The tilting head of a glass lifter swings through 90 degrees on two short pins in line. Design that pin; 120 are needed a year.

Measured inward from the outer face of the outer mast plate:
- The mast plates lie at 0 to 10 and 70 to 80, each with a 16 mm reamed hole.
- Two bronze bushes of 16 mm bore turn on the pin between them. The middle of each is 12 mm from the middle of the nearer plate.
- A 5 mm spring pin crosses the outer plate at depth 5 and must stop this pin turning or walking out. A second safeguard is wanted at the inner end.
- The pin goes in from outside, through a 27 mm hole in a plate that starts 6 mm beyond the outer face.

The worst radial load is 5.5 kN, shared by both bushes. It works in the rain.

The load sits close to the plates, so bending stays low: 2.75 kN on a 12 mm lever is 33 Nm, which a 16 mm pin carries at about 84 MPa. I turn it from heat-treated 42CrMo4 and zinc-plate it.

The shank is 15.88 mm, because the plating takes up room and a pressed bush closes in a little. The head is 24 mm across, so it passes the 27 mm hole, and 5 mm thick, so it stays 1 mm short of that plate.

A 5 mm cross hole lies 5 mm under the head, in the middle of the outer plate. Bending is almost nil there, so the hole costs little strength. The second safeguard is a clip in a groove of 12 mm diameter, 80.6 mm from the head, which leaves 0.6 mm of end play. Another 3 mm of shank backs the groove, and a 1 mm chamfer leads the pin through four bores.

The model, in build123d:

```python
"""Hinge pin."""

from build123d import *

LEFT = (-1, 0, 0)
CUT = Mode.SUBTRACT
TUBE = 60
PLATE = 10  # thickness of each mast plate
PIN, PIN_PLAY, PIN_HEAD_D, PIN_HEAD_T, PIN_TAIL = 16, 0.12, 24, 5, 3  # the play allows for the plating and for the pressed bush closing in
CLIP_D, CLIP_GROOVE, END_PLAY = 12, 1.35, 0.6  # DIN 6799 size 12
LOCK_PIN_D = 5
HINGE_GRIP = TUBE + 2 * PLATE


def turned(profile, plane=Plane.XY, mode=Mode.ADD):
    """Revolves a list of (radius, height) about the plane's normal."""
    with BuildSketch(Plane(plane.origin, plane.x_dir, -plane.y_dir)) as section:
        with BuildLine():
            Polyline(profile, close=True)
        make_face()
    revolve(section.sketch, Axis(plane.origin, plane.z_dir), mode=mode)


def drilled(mouth, along, d, depth, thread=0, thread_depth=0):
    """A blind hole with the drill's point, and its thread at the major diameter."""
    tapped = [(thread / 2, -1), (thread / 2, thread_depth), (d / 2, thread_depth)] if thread else [(d / 2, -1)]
    turned([(0, -1), *tapped, (d / 2, depth), (0, depth + 0.3 * d)], Plane(mouth, z_dir=along), CUT)


def pin_outside(grip):
    """From the tip to the back of the head."""
    r, tip = (PIN - PIN_PLAY) / 2, grip + END_PLAY + CLIP_GROOVE + PIN_TAIL
    return [(r - 1, tip), (r, tip - 1), (r, 0), (PIN_HEAD_D / 2, 0), (PIN_HEAD_D / 2, -PIN_HEAD_T)]


PIN_CROSS_HOLE = ((PIN / 2, 0, PLATE / 2), LEFT, LOCK_PIN_D, PIN + 1)
grip = HINGE_GRIP

outside, groove = pin_outside(grip), grip + END_PLAY
with BuildPart() as pin:
    turned([(0, outside[0][1]), *outside, (0, -PIN_HEAD_T)])
    turned([(CLIP_D / 2, groove), (PIN, groove), (PIN, groove + CLIP_GROOVE), (CLIP_D / 2, groove + CLIP_GROOVE)], mode=CUT)
    drilled(*PIN_CROSS_HOLE)

result = pin.part
```
